A motor's stator is a ring of twelve separately wound teeth, each a 42 mm stack; this is the sheet for 83 of each stack's 84 layers. The last layer is a sheet of its own, with plain holes where this one has pegs, so that one stack parts from the next in the die. Measure from the shaft's axis, y along the tooth.

The ring is shrunk into a 122 mm bore, and a 79 mm rotor turns inside it. Each side of the tooth carries a coil 5.2 mm thick and 11.4 mm long radially, over 0.25 mm insulation. Plastic end caps locate by a 3.85 × 1.85 mm peg at y = 56.4. A 3 mm pin at radius 60.5 keys one tooth to the housing.

The field alternates at up to 250 Hz. Peak torque is 21.5 N m over the ring. Stacks have to survive winding as loose units, and neighbours must find each other without a jig and then be joined from outside. About 30 million sheets a year.

Thirty million sheets leave only stamping. M400-50A at 0.5 mm keeps eddy losses moderate at 250 Hz.

The tooth is 10 mm wide. The yoke is 6.5 mm deep behind it, but about 4 mm at the joints. Each half of the yoke carries half the tooth's flux, so the joints saturate first. Between neck and yoke lie 12 mm for the 11.4 mm coil. The tip spreads to 19 mm to gather flux and hold the coil in.

Three half-sheared pegs, 0.25 mm high and 0.02 mm larger than their pits, lock each sheet to the next in the die. The stack needs no glue.

A round tongue on one flank fits a groove on the other and lines up the ring. Small notches at the outer corners leave room for weld beads. The cap's 4 × 2 mm slot and the pin's groove lie on the centreline, where the flux divides and the yoke carries least. The outside is 122.09 mm for the shrink fit, the bore 80 mm for a 0.5 mm gap.

The part in CadQuery (millimetres):

```python
"""Stator lamination."""

from math import cos, radians, sin, tan
import cadquery as cq

FRAME = 130
HALF = FRAME / 2
DOWEL_D = 3
SLOTS = 12
SHEET = 0.5
STATOR_D, STATOR_BORE, SHRINK = 122, 80, 0.09
TOOTH_W, YOKE_Y, NECK_Y, TIP_W, TIP_SLOPE, SLOT_R = 10, 54.5, 42.5, 19, 24, 0.75
TONGUE_AT, TONGUE_R, WELD_GROOVE_R = 58.7, 0.9, 0.6
STATOR_PIN_R = 60.5
DIMPLE_D, DIMPLE_H, DIMPLE_GRIP = 1.6, 0.25, 0.02  # half-sheared pegs, by which the die locks each sheet to the last
TOOTH_DIMPLES = [(0, 46), (9, 57.3), (-9, 57.3)]
PEG_Y = 56.4
PEG_L = 4
PEG_W = 2
TIP_R = 0.3


def slope(height, angle):
    return height * tan(radians(angle))


def polar(radius, angle):
    return radius * cos(radians(angle)), radius * sin(radians(angle))


TIP_Y = NECK_Y - slope((TIP_W - TOOTH_W) / 2, TIP_SLOPE)


def mirrored(points):
    return [*points, *[(-x, y) for x, y in points[::-1]]]


def segment():
    """One tooth with its piece of yoke, along y."""
    side = 180 / SLOTS
    points = mirrored([(TIP_W / 2, STATOR_BORE / 2 - 3), (TIP_W / 2, TIP_Y), (TOOTH_W / 2, NECK_Y), (TOOTH_W / 2, YOKE_Y),
                       (slope(YOKE_Y, side), YOKE_Y), (slope(HALF, side), HALF)])
    ring = cq.Workplane("XY").circle((STATOR_D + SHRINK) / 2).circle(STATOR_BORE / 2).extrude(SHEET)
    tongue = cq.Workplane("XY").pushPoints([polar(TONGUE_AT, 90 - side)]).circle(TONGUE_R - 0.02).extrude(SHEET)
    return (
        cq.Workplane("XY")
        .polyline(points).close()
        .extrude(SHEET)
        .edges("|Z")
        .edges(cq.selectors.BoxSelector((-TOOTH_W / 2 - 1, NECK_Y - 0.5, -1), (TOOTH_W / 2 + 1, YOKE_Y + 0.5, 1)))
        .fillet(SLOT_R)
        .edges("|Z")
        .edges(cq.selectors.BoxSelector((-TIP_W / 2 - 1, TIP_Y - 0.5, -1), (TIP_W / 2 + 1, TIP_Y + 0.5, 1)))
        .fillet(TIP_R)
        .intersect(ring)
        .union(tongue)
        .cut(cq.Workplane("XY").pushPoints([polar(TONGUE_AT, 90 + side)]).circle(TONGUE_R).extrude(SHEET))
        # room for the seams' beads
        .cut(cq.Workplane("XY").pushPoints([polar(STATOR_D / 2, 90 - side), polar(STATOR_D / 2, 90 + side)])
             .circle(WELD_GROOVE_R).extrude(SHEET))
        # the winder holds it by this groove, and one of the twelve takes the pin
        .cut(cq.Workplane("XY").center(0, STATOR_PIN_R).circle(DOWEL_D / 2).extrude(SHEET))
        .cut(cq.Workplane("XY").center(0, PEG_Y).slot2D(PEG_L, PEG_W).extrude(SHEET))
    )


dimples = TOOTH_DIMPLES

pegs = (
    cq.Workplane("XY").workplane(offset=SHEET)
    .pushPoints(dimples)
    .circle((DIMPLE_D + DIMPLE_GRIP) / 2)
    .extrude(DIMPLE_H)
)
pockets = cq.Workplane("XY").pushPoints(dimples).circle(DIMPLE_D / 2).extrude(DIMPLE_H)

result = segment().union(pegs).cut(pockets)
```
